On top of a flail head, a small hydraulic ram opens the front flap. Two brackets hold the pin at the ram's fixed end. Design the left one.

Datum: the mounting face, on the ram's middle line; x runs aft from the front bolts.

- Mounting: M10 bolts at x 0 and x 46, 44 mm to the left.
- Pin: 16 mm in diameter, crosswise at x 72, 56 mm up. It has room for 5 mm of bracket on each side of the ram.
- The ram's eye is 40 mm wide and needs 1 mm free on each side.
- Load: the ram pushes aft with at most 4.8 kN, shared by both brackets.
- Stones, wet grass, and removal for repair.
- Quantity: 250 a year.

With the pin standing up beside the bolts, an angle folded from one sheet is the simplest form. I use 5 mm S235, laser-cut, folded once with a 6 mm inside radius, drilled and zinc-plated.

The ear's inner face is 21 mm from the middle, which gives the eye its 1 mm. Above the foot the ear leans aft to reach the pin, 10 mm past the foot's end, and leaves about 10 mm of metal round the 16.2 mm hole.

Half the push, 2.4 kN at 56 mm height, tries to lift the foot's front with 135 N m. The foot is 76 mm long, so its rear edge lies 62 mm behind the front bolt, and that bolt takes about 2.2 kN. Where the foot meets the bend, 2.2 kN × 12 mm over some 38 mm of width gives about 165 MPa, below the yield of 235.

The part in build123d (millimetres):

```python
"""Left ram bracket. z = 0 is the mounting face and y = 0 the ram's middle line, as in the brief; but the front bolts, the brief's x = 0, are at x = -1138 here."""

import math
from functools import cache
from build123d import *

SIDES = LEFT, RIGHT = (-1, 1)
UP = (0, 0, 1)
CUT = Mode.SUBTRACT
CLEAR = {3: 3.4, 4: 4.5, 5: 5.5, 6: 6.6, 8: 9, 10: 11, 12: 13.5, 14: 15.5, 16: 17.5, 20: 22}  # ISO 273, medium
HEAD_WALL = 6
HEAD_BACK = -1056
HEAD_TOP = 355
SHELL = [(-1026, 158), (HEAD_BACK, 188), (HEAD_BACK, 248), (-1232, HEAD_TOP), (-1330, HEAD_TOP), (-1445, 295)]
RAM_PAD = 6
BOX_FRONT = (-1222, 321)
FLAP_RAM_BASE = (-1066, 417)
BASE_BOLTS = (-1138, -1092)
RAM_GAP = 42


def line(points, closed=False):
    """A line through corners (u, v), or (u, v, radius) where they are rounded."""
    spots, turns = [Vector(*p[:2]) for p in points], []
    for k, (corner, p) in enumerate(zip(spots, points)):
        if len(p) < 3 or not p[2]:
            turns.append([corner])
            continue
        back, on = (spots[k - 1] - corner).normalized(), (spots[(k + 1) % len(spots)] - corner).normalized()
        half = math.radians(back.get_angle(on)) / 2
        reach, sag = p[2] / math.tan(half), p[2] / math.sin(half) - p[2]
        turns.append([corner + back * reach, corner + (back + on).normalized() * sag, corner + on * reach])
    edges = []
    for k, turn in enumerate(turns):
        following = turns[(k + 1) % len(turns)][0]
        if len(turn) == 3:
            edges.append(Edge.make_three_point_arc(*turn))
        if (closed or k + 1 < len(turns)) and (following - turn[-1]).length > 1e-6:
            edges.append(Edge.make_line(turn[-1], following))
    return Wire(edges)


def shape(points):
    """The face inside such a line."""
    face = Face(line(points, closed=True))
    return face if face.normal_at().Z > 0 else -face


def on_line(a, b, u):
    """v where the straight line through a and b reaches u."""
    return a[1] + (b[1] - a[1]) * (u - a[0]) / (b[0] - a[0])


def folded(facets, thickness, radius, inward):
    """Sheet folded from flat facets, given by their corners (x, y, z[, radius]) on one face; facets that meet along an edge are joined by a bend.
    The metal lies on the side of the first facet that looks toward inward."""
    facets = [list(f) for f in facets]
    rim = lambda i: [(Vector(*a[:3]), Vector(*b[:3])) for a, b in zip(facets[i], facets[i][1:] + facets[i][:1])]
    normal = lambda i: sum((a.cross(b) for a, b in rim(i)), Vector()).normalized()

    def seams(i, j):
        for m, (a, b) in enumerate(rim(i)):
            way = (b - a).normalized()
            for n, ends in enumerate(rim(j)):
                low, high = sorted((e - a).dot(way) for e in ends)
                if all((e - a).cross(way).length < 0.01 for e in ends) and min(high, (b - a).length) - max(low, 0) > 1:
                    yield i, m, j, n, (ends[1] - ends[0]).dot(way) > 0

    if normal(0).dot(Vector(inward)) > 0:
        facets[0].reverse()
    bends, setback = [], {}
    for j in range(1, len(facets)):
        i, *_, same_way = next(s for i in range(j) for s in seams(i, j))
        if same_way:
            facets[j].reverse()
        _, m, _, n, _ = next(seams(i, j))
        way = (rim(i)[m][1] - rim(i)[m][0]).normalized()
        angle = math.degrees(math.atan2(normal(i).cross(normal(j)).dot(way), normal(i).dot(normal(j))))
        face_radius = radius + thickness if angle > 0 else radius
        setback[i, m] = setback[j, n] = face_radius * math.tan(math.radians(abs(angle)) / 2)
        bends.append((i, m, j, n, way, angle, face_radius))

    solids, corners = [], []
    for i, facet in enumerate(facets):
        ways = [(b - a).normalized() for a, b in rim(i)]
        corners.append([a + (ways[k] * setback.get((i, (k - 1) % len(ways)), 0) - ways[k - 1] * setback.get((i, k), 0)) / ways[k - 1].cross(ways[k]).dot(normal(i))
                        for k, (a, _) in enumerate(rim(i))])
        plane = Plane(corners[i][0], ways[0], normal(i))
        flat = [(*tuple(plane.to_local_coords(c))[:2], *p[3:]) for c, p in zip(corners[i], facet)]
        solids.append(Solid.extrude(plane * shape(flat), normal(i) * -thickness))
    for i, m, j, n, way, angle, face_radius in bends:
        start = corners[i][m]
        ends = [corners[i][(m + 1) % len(corners[i])], corners[j][n], corners[j][(n + 1) % len(corners[j])]]
        a, b = start + way * max(0, (ends[2] - start).dot(way)), start + way * min((e - start).dot(way) for e in ends[:2])
        cut_face = Face(Wire.make_polygon([a, b, b - normal(i) * thickness, a - normal(i) * thickness]))
        solids.append(Solid.revolve(cut_face, abs(angle), Axis(a - normal(i) * math.copysign(face_radius, angle), way * math.copysign(1, angle))))
    return solids[0].fuse(*solids[1:], tol=1e-4)


def drilled(diameter, depth, way, *places):
    """Holes from places, along way, in the part at hand."""
    add([Solid.make_cylinder(diameter / 2, depth, Plane(p, z_dir=way)) for p in places], mode=CUT)


def outward(side):
    return 0, side, 0


def on_slope(x):
    return x, on_line(*SHELL[2:4], x)


def ram_bracket(side, foot, pin, bolts):
    """An angle whose foot lies on z = 0 from foot[0] to foot[1], with its ear beside a ram's eye."""
    y, (x, z), way = side * RAM_GAP / 2, pin, math.copysign(1, pin[0] - sum(foot) / 2)
    rear, fore = foot[:: int(way)]
    with BuildPart() as bracket:
        add(folded([[(rear, y, 0), (fore, y, 0), (fore, side * 58, 0, 6), (rear, side * 58, 0, 6)],
                    [(rear, y, 0), (fore, y, 0), (fore, y, 22), (x + way * 22, y, z - 8, 16), (x + way * 12, y, z + 22, 16), (x - way * 14, y, z + 18, 20), (rear, y, 16)]], 5, 6, UP))
        drilled(CLEAR[10], 5, UP, *[(b, side * 44, 0) for b in bolts])
        drilled(16.2, 5, outward(side), (x, y, z))
    return bracket.part


def box_face():
    return on_slope(BOX_FRONT[0])[1] + HEAD_WALL + RAM_PAD


def base_bracket(side):
    return ram_bracket(side, (BASE_BOLTS[0] - 14, BASE_BOLTS[1] + 16), (FLAP_RAM_BASE[0], FLAP_RAM_BASE[1] - box_face()), BASE_BOLTS)


@cache
def make_left_ram_bracket():
    return base_bracket(LEFT)


result = make_left_ram_bracket()
```
